A flat strut, 26 mm wide and 3 mm thick, runs up the inner side of a left prosthetic thigh socket. Design the piece that guides it on the socket's nylon wrap and covers its edges, where clothes and the other thigh rub. Measure up the strut from midway between the two screws that join it to the wrap. The wrap runs from -22 to about +149 mm. The strut's top end lies anywhere from +17 to +87 mm, depending on the length that the clinic sets. It stands 1.6 mm off the wrap, on a flat land of 32 × 16 mm centred on the datum, with flanks at 45°. Across the strut the wrap curves at a radius that grows from roughly 75 mm at its foot to 95 mm at its top, and it flexes whenever the socket is laced. The screws carry the wearer; this piece sees only rubbing, knocks and sweat. The yearly need is 1,000.

Because the wrap flexes and skin and cloth rub here, I mould the panel in TPU, which bends with the nylon and is softer at its edges.

A channel 26.3 mm wide guides the strut with 0.15 mm on each side. It ends just above +87 mm, so every length setting fits. But where the strut's top lies lower, up to 70 mm of the channel is open above it, and the strut's end, 3 mm high, is bare where the thigh rubs. Once the length is set, a strip of 3 mm TPU must be cut to fill that gap and glued in. Under the strut a floor of at least 1.5 mm remains, which fills the gap to the wrap. An opening of about 38 × 22 mm lets the wrap's land come through, so the screwed joint stays hard against hard and never clamps TPU.

Beside the channel the panel is about level with the strut's face, and then it falls toward the wrap. But from the foot up to about +20 mm its face sags, and lies 1 to 2 mm below the strut's, whose edges are partly bare there. Before the mould is cut, the panel must be raised there to the strut's face. It does not run out there: its rim is about 2 mm high along the sides, 3 mm at the top and up to 5 mm at the foot. Left square, that rim would chafe, so I round it to 1.5 mm, except under the strut, where the floor is only about that thick. For the same reason no step crosses the face. The panel widens from 50 mm at the foot to 72 mm at the top. Two countersunk rivets, whose heads lie below its face, hold it at +99 and +127 mm, above the strut's highest position. Lower down the strut itself lies over the floor and keeps it in place.

The model, in CadQuery:

```python
"""Left panel, placed as on the socket: z runs up, -y is forward, and the inner side looks to -x.

The brief's datum lies on the wrap at about (-68, -25, 89). Sizes along the strut count from a point 14 mm further up it.
"""

import math
import cadquery as cq

EDGE = 0.5  # lead-in chamfers
BOND = 0.1
WRAP = [  # straight along the struts; it bells out under the groin and curves in over the hip
    (40, -60, 60, -91, 29, 2.1, 2.1, -31),
    (190, -84, 84, -94, 68, 2.1, 2.1, -13),
    (215, -88, 88, -94.5, 74.5, 2.1, 2.1, -10),
    (240, -94, 90.5, -95, 80, 2.1, 2.1, -7.5),
    (270, -100, 89.5, -95, 83, 2.1, 2.1, -6),
    (330, -103, 80, -94, 82, 2.1, 2.1, -6),
]
WRAP_WALL = 3
RIVET_HOLE_D = 3.2
RIVET_HEAD_D = 5.25
STRUT_W = 26
STRUT_R = 8
STRUT_Z = 103
STRUT_STAND = 1.6
STRUT_PLAY = 0.3
STRUT_TOP = 73
STRUT_PITCH = 14
STRUT_FIRST_HOLE = -21
LAND_W = 16
LAND_L = 32
LAND_T = 5
STAY_T = 2.5
PANEL_RIVETS = (186, 214)  # z
PANEL = [(-45, 29, 6.6, 0.4), (15, 33, 6, 0.6), (68, 37, 5.6, 0.8), (100, 39, 3.4, 1.2), (135, 42, 3, 1.4)]
SADDLE_END = 68
PANEL_TOP, PANEL_W, PANEL_TOP_W, PANEL_ROUND = 226, 50, 72, 1.5


def sin(degrees):
    return math.sin(math.radians(degrees))


def cos(degrees):
    return math.cos(math.radians(degrees))


def even(rows, count=22):
    """Rows at even steps, on curves that pass through the given ones without overshooting."""
    steps = [math.hypot(b[0] - a[0], max(abs(v - u) for u, v in zip(a[1:5], b[1:5]))) for a, b in zip(rows, rows[1:])]
    rates = [[(v - u) / h for u, v in zip(a, b)] for a, b, h in zip(rows, rows[1:], steps)]
    slopes = [rates[0], *([2 * p * q / (p + q) if p * q > 0 else 0 for p, q in zip(a, b)] for a, b in zip(rates, rates[1:])), rates[-1]]
    out = []
    for i in range(count):
        s, k = i * sum(steps) / (count - 1), 0
        while k < len(steps) - 1 and s > steps[k]:
            s, k = s - steps[k], k + 1
        t, h = s / steps[k], steps[k]
        out.append([(1 + 2 * t) * (1 - t) ** 2 * a + t * (1 - t) ** 2 * h * p + t * t * (3 - 2 * t) * b + t * t * (t - 1) * h * q
                    for a, b, p, q in zip(rows[k], rows[k + 1], slopes[k], slopes[k + 1])])
    return out


def grown(rows, out):
    """The rows of a surface that lies so much further out."""
    near = [(rows[max(k - 1, 0)], rows[min(k + 1, len(rows) - 1)]) for k in range(len(rows))]
    return [(row[0], *(row[i] + out * (-1) ** i * math.hypot(1, (b[i] - a[i]) / (b[0] - a[0])) for i in range(1, 5)), *row[5:])
            for row, (a, b) in zip(rows, near)]


def on_row(row, angle):
    """The point of a row at an angle from the front toward +x."""
    z, x0, x1, y0, y1, front, back, widest = row
    s, c = sin(angle), cos(angle)
    power = front if c > 0 else back
    reach = (abs(s) ** power + abs(c) ** power) ** (-1 / power)
    return cq.Vector((x0 + x1) / 2 + (x1 - x0) / 2 * reach * s, widest - c * reach * (widest - y0 if c > 0 else y1 - widest), z)


RING_ANGLES = [185 + 10 * k for k in range(36)]


def ring(points):
    return cq.Wire.assembleEdges([cq.Edge.makeSpline(points, periodic=True, parameters=list(range(len(points) + 1)))])


def body(rows, out=0):
    """A smooth solid along z through the rows, grown by out."""
    return cq.Solid.makeLoft([ring([on_row(row, a) for a in RING_ANGLES]) for row in grown(even(rows), out)])


def spot(rows, z, angle, out=0):
    """A point on a sculpted body."""
    rows = grown(even(rows), out)
    a, b = next((a, b) for a, b in zip(rows, rows[1:]) if b[0] >= z)
    t = (z - a[0]) / (b[0] - a[0])
    return on_row([u + (v - u) * t for u, v in zip(a, b)], angle)


def wall(rows, z, angle, out=0):
    """The plane that touches a sculpted body there: y runs up its wall and z outward."""
    along = (spot(rows, z + 3, angle) - spot(rows, z - 3, angle)).normalized()
    normal = (spot(rows, z, angle + 3) - spot(rows, z, angle - 3)).cross(along).normalized()
    return cq.Plane(spot(rows, z, angle) + normal * out, along.cross(normal), normal)


def onto(rows, at, out=0):
    """The point of a sculpted body that lies level with a point, and the same way from its middle."""
    left, right, front, back = (spot(rows, at.z, angle, out) for angle in (-90, 90, 0, 180))
    deep = left.y - front.y if at.y < left.y else back.y - left.y
    return spot(rows, at.z, math.degrees(math.atan2((2 * at.x - left.x - right.x) / (right.x - left.x), (left.y - at.y) / deep)), out)


def dropped(rows, at, way, out=0):
    """Where a line from a point near a sculpted body meets it."""
    for _ in range(8):
        at = at + way * (onto(rows, at, out) - at).dot(way)
    return at


STRUT_SEAT = wall(WRAP, STRUT_Z, -90, STRUT_STAND)  # inner
WRAP_GRIP = WRAP_WALL + STAY_T


def rivet_hole():
    """Through a wrap and what lies on it, countersunk from both sides."""
    r, head, cone = RIVET_HOLE_D / 2, RIVET_HEAD_D / 2 + EDGE, (RIVET_HEAD_D - RIVET_HOLE_D) / 2
    return (
        cq.Workplane("YZ")
        .polyline([(0, 4), (0, -WRAP_GRIP - EDGE), (head, -WRAP_GRIP - EDGE), (r, cone - WRAP_GRIP), (r, -cone), (head, EDGE), (head + 1, 4)])
        .close()
        .revolve(360, (0, 0, 0), (0, 1, 0))
    )


def saddle(rows, seat, stations):
    """A swell along a strut: as high as its face beside it, and falling toward the wrap."""
    sections = []
    for y, half, crown, edge in stations:
        a, top, b = (dropped(rows, seat.toWorldCoords((x, y, 0)), seat.zDir) + seat.zDir * high for x, high in ((-half, edge), (0, crown), (half, edge)))
        corners = [b, b - seat.zDir * 10, a - seat.zDir * 10, a]
        sections.append(cq.Wire.assembleEdges([cq.Edge.makeThreePointArc(a, top, b), *map(cq.Edge.makeLine, corners, corners[1:])]))
    return cq.Workplane(obj=cq.Solid.makeLoft(sections))


def beside_strut(z, aside):
    """z and y so far behind a strut's middle."""
    return z, spot(WRAP, z, 90).y + aside


def saddle_reach(width, top_width, top, corner):
    edge = [beside_strut(z, aside) for z, aside in ((SADDLE_END, -width / 2), (top, -top_width / 2), (top, top_width / 2), (SADDLE_END, width / 2))]
    reach = (
        cq.Sketch()
        .polygon([*edge, edge[0]])
        .vertices("<X").fillet(3)
        .reset()
        .vertices(">X").fillet(corner)
        .reset()
    )
    return cq.Workplane("ZY", origin=(-50, 0, 0)).placeSketch(reach).extrude(55, taper=1)


def strut_channel(seat):
    """A strut slides in it, and the wrap's flat comes up through its floor."""
    height, depth = 8, LAND_T + 1
    flare, draft = height * math.tan(math.radians(12)), depth * math.tan(math.radians(12))
    width, length = STRUT_W + STRUT_PLAY, 2 * (STRUT_TOP + STRUT_PLAY)
    floor = cq.Sketch().rect(width, length).vertices().fillet(STRUT_R).reset()
    mouth = cq.Sketch().rect(width + 2 * flare, length + 2 * flare).vertices().fillet(STRUT_R + flare).reset()
    channel = cq.Workplane(seat).placeSketch(floor, mouth.moved(cq.Location(cq.Vector(0, 0, height)))).loft()

    land_l, land_w = LAND_L + 4 * STRUT_STAND, LAND_W + 4 * STRUT_STAND
    land = (
        cq.Workplane(seat)
        .center(0, STRUT_FIRST_HOLE + STRUT_PITCH / 2)
        .slot2D(land_l, land_w, 90)
        .workplane(offset=-depth)
        .slot2D(land_l - 2 * draft, land_w - 2 * draft, 90)
        .loft()
    )
    return channel.union(land)


def panel_form():
    seat = STRUT_SEAT
    middle = cq.Vertex.makeVertex(*seat.origin.toTuple())
    form = (
        saddle(WRAP, seat, PANEL)
        .intersect(saddle_reach(PANEL_W, PANEL_TOP_W, PANEL_TOP, STRUT_R))
        .faces()
        .sort(lambda face: face.distance(middle))[0]
        .edges()
        .fillet(PANEL_ROUND)  # the rim of its face; the floor under the strut lies deeper, and keeps its edge
        .cut(strut_channel(seat))
    )
    for z in PANEL_RIVETS:
        form = form.cut(rivet_hole().val().moved(cq.Location(wall(WRAP, z, -90, STAY_T))))
    return form


def make_left_panel():
    """The guide of the inner strut."""
    return panel_form().cut(cq.Workplane(obj=body(WRAP, BOND)))


result = make_left_panel()
```
